The rear castor of our home robot is taller than the gap under its base plate, so it needs a raised support. Datum: the top of the base plate, on the castor's swivel axis.

The castor's top plate must bear 76 mm above the datum. It has four holes for M8, 61.5 mm apart fore and aft and 51.5 mm across. Below it the wheel sweeps a circle of 69 mm radius through an opening in the base plate. The plate offers four M4 threads, 56 mm fore and aft by 188 mm across. A battery tray sits on top of your part, held by four M4 screws from above at 56 by 104 mm; its height can follow yours.

Allow 280 N upward from the castor, which is the whole robot tipped back onto it. The wheel meets the floor 30 mm from the swivel axis, in any direction. Floors may be mopped. Five a year.

A strap bent into a hat shape gives the height, the feet and a flat top in one piece, without welding. It is laser cut from 4 mm steel, folded four times and zinc plated against mop water.

The legs stand 148 mm apart inside, which leaves 5 mm on each side of the swinging wheel. The strap is 84 mm wide, enough for the castor's hole pattern. The M4 threads for the tray are tapped straight into the 4 mm top.

With the wheel to one side, the nearer leg takes 280 x 106 / 152 = 195 N, or 9,800 N mm at the screws. Across the two 9 mm holes 66 mm of width remains, with a section modulus of 66 x 16 / 6 = 176 mm3, so the stress is 56 MPa even if the corners are counted as hinges. On the same assumption the top gives about 0.2 mm. Aluminium of that thickness would give three times as much under the battery.

The model, in OpenSCAD:

```openscad
// Castor bridge.

$fn = 96;

CLEAR_4 = 4.5;  // clearance holes; a tapped hole is drawn at its major diameter
CLEAR_8 = 9;
BASE_Z = 20;
BASE_T = 4;
BASE_TOP = BASE_Z + BASE_T;
TRAY_SCREWS = [56, 104];
CASTOR_H = 100;
CASTOR_HOLES = [61.5, 51.5];
BRIDGE_W = 84;
BRIDGE_SPAN = 148;
BRIDGE_FEET = [56, 188];
eps = 1;


// The space under a folded strap, with bends of radius t inside and 2 * t outside.
module under(span, rise, reach, t) {
    half = span / 2;
    far = reach + 10 * t;
    offset(r = t) offset(delta = -t)
        offset(r = -2 * t) offset(delta = 2 * t)
            polygon([
                [-far, -10 * t], [-far, 0], [-half, 0], [-half, rise],
                [half, rise], [half, 0], [far, 0], [far, -10 * t]
            ]);
}

// The section of a strap that stands on two feet: span and rise inside, reach to the end of a foot.
module hat(span, rise, reach, t) {
    intersection() {
        difference() {
            offset(r = t) under(span, rise, reach, t);
            under(span, rise, reach, t);
        }
        translate([-reach, -t]) square([2 * reach, rise + 3 * t]);
    }
}

// Four holes, right through, at the corners of a rectangle.
module holes(spacing, d) {
    for (x = [-1, 1], y = [-1, 1])
        translate([x * spacing[0] / 2, y * spacing[1] / 2, -eps])
            cylinder(d = d, h = CASTOR_H - BASE_Z + 2 * eps);
}


difference() {
    rotate([90, 0, 90])
        linear_extrude(BRIDGE_W, center = true)
            hat(BRIDGE_SPAN, CASTOR_H - BASE_TOP, BRIDGE_FEET[1] / 2 + 10, BASE_T);
    holes(CASTOR_HOLES, CLEAR_8);
    holes(BRIDGE_FEET, CLEAR_4);
    holes(TRAY_SCREWS, 4);
}
```
